A small transfer chamber hangs on the side wall of a glove box. This part is the lower edge of the frame that meets the wall. Datum: the face toward the wall, the underside and the middle of the length.
- Ends: corner cubes, 20 mm, 220 mm apart, with 17 mm square legs 18 mm long. These are channels, open at the top and 13 mm wide inside, which leaves room for the ends of the runners' screws.
- Wall: a 3 mm sponge gasket, squeezed to 2 mm, and three M4 screws from the box side, 14 mm up, at the middle and 85 mm either way. No gas may escape through them.
- Chamber floor pane: rubber channel 6.6 mm thick, 10 mm deep, starting 20 mm from the wall face, centred 4.5 mm up; squeeze 0.3 mm a side.
- Two tray runners stand on top, each with a 2.9 mm screw 102 mm from the middle, 14.5 mm from the wall face. With the loaded tray out, each presses down with 34 x 125 / 101 / 2 = 21 N.
- A link's pin sweeps 3.1 mm above the top.
- An earth lead to the box starts underneath.

Quantity: 300 a year.

This bar is where the chamber's floor, its tray runners and the box wall come together. I use extruded 6063-T6, 220 mm long: a 20 mm square tube with 1.5 mm walls, whose inside suits the corner legs, with a groove 6 mm wide and 10 mm deep for the floor pane's channel.

The three wall screws need more thread than 1.5 mm of metal gives. Their holes are 6 mm, for closed-end M4 rivet nuts, which also keep gas out of the tube. At 14 mm up, the nuts' 9 mm heads leave an unbroken 8 mm of gasket below them. The outer holes end 4 mm short of the corner legs.

The runners' screws bite into 2.3 mm pilot holes in the top. Nothing else stands there, because the link's pin passes only 3.1 mm above. One more pilot hole underneath, 55 mm behind the middle, takes the earth lead; its tapping screw cuts through the anodising to bare metal.

CAD program (build123d, mm):

```python
"""Wall bottom bar."""

from math import cos, radians, sin, tan
from build123d import *

X, Y, Z = Vector(1, 0, 0), Vector(0, 1, 0), Vector(0, 0, 1)
LEAN = 35
TUBE, WALL, LIP, GROOVE, EDGE_R = 20, 1.5, 10, 6, 1.5
SQUARE = (90, TUBE)
SILL = (180 - LEAN, 27)
CHAMBER_W = 290
CHAMBER_D = 260
WALL_SCREW_IN = 14
WALL_SCREW_Y = 85
CATCH_IN = 14.5
RUNNER_SCREW_X = 130.5
RUNNER_SCREW_Y = 102
BOND_OUTER, BOND_INNER, BOND_BASE, BOND_CHAMBER = 85, 85, 160, 55  # screws of the bonding leads, from the middles of their bars
PILOT_29 = 2.3
RIVET_4 = 6


def pair(pitch, middle=0):
    return [middle - pitch / 2, middle + pitch / 2]


def three(pitch):
    return [-pitch, 0, pitch]


def clear(span):
    """The length of the bar between two square corners."""
    return span - 2 * TUBE


def outline(form, inset=0, depth=TUBE):
    """A bar's tube: the outer edge at the origin, the first flank along x."""
    angle, flank = form
    mitre, far, deep = 1 / tan(radians(angle / 2)), flank - inset, depth - inset
    first = [(inset * mitre, inset), (far, inset), (far, deep)]
    bend = [(deep * mitre, deep), second_flank(form, far, deep)] if form != SQUARE else []
    return [*first, *bend, second_flank(form, far, inset)]


def second_flank(form, along, deep):
    a = radians(form[0])
    return along * cos(a) + deep * sin(a), along * sin(a) - deep * cos(a)


def drilled(face, places, offset, d, sink=0):
    """Holes through one wall. The front carries the first lip, the back lies opposite; the outer and inner walls join them."""
    frames = {"front": ((0, offset, 0), -Z), "back": ((0, offset, TUBE), Z), "outer": ((0, 0, offset), -Y), "inner": ((0, TUBE, offset), Y),
              "sill": ((0, *second_flank(SILL, SILL[1], offset)), Y.rotate(Axis.X, SILL[0]))}
    origin, normal = frames[face]
    return [(Pos(x, 0, 0) * Plane(origin, X, normal).location, d, sink) for x in places]


PLAIN = (SQUARE, SQUARE)  # a groove between two square corners
ONE = [PLAIN]
BOND_HOLES = {name: drilled(face, [x], offset, PILOT_29) for name, face, x, offset in (
    ("outer door", "outer", -BOND_OUTER, TUBE / 2), ("sill", "front", BOND_OUTER, TUBE / 2), ("inner door", "outer", BOND_INNER, TUBE / 2),
    ("inside", "back", -BOND_BASE, CATCH_IN), ("chamber", "front", -BOND_CHAMBER, TUBE / 2), ("outside", "front", 0, TUBE / 2))}


def wall_holes(reach):
    return drilled("outer", three(reach), WALL_SCREW_IN, RIVET_4)


def runner_holes():
    return drilled("back", pair(2 * RUNNER_SCREW_Y), CHAMBER_W / 2 - RUNNER_SCREW_X, PILOT_29)


length = clear(CHAMBER_D)
grooves = ONE
holes = wall_holes(WALL_SCREW_Y) + runner_holes() + BOND_HOLES["chamber"]
form = SQUARE

angle, flank = form
with BuildPart() as piece:
    with BuildSketch(Plane.YZ) as section:
        Polygon(*outline(form), align=None)
        fillet(section.vertices().sort_by_distance((0, 0, 0))[0], EDGE_R)
        Polygon(*outline(form, WALL), align=None, mode=Mode.SUBTRACT)
    extrude(amount=length / 2, both=True)
    for plane, inward, corners in zip((Plane.XY, Plane.XY.rotated((angle, 0, 0))), (1, -1), grooves):
        start, end = (length / 2 - LIP * (corner == SQUARE) for corner in corners)
        with BuildSketch(plane, plane.offset(inward * (WALL + GROOVE))):
            Polygon((-length / 2, flank), (length / 2, flank), (end, flank + LIP), (-start, flank + LIP), align=None)
        extrude(amount=inward * WALL)
    for place, d, sink in holes:
        with Locations(place):
            if sink:
                CounterSinkHole(d / 2, d / 2 + sink, WALL, 90)
            else:
                Hole(d / 2, WALL)

result = piece.part
```
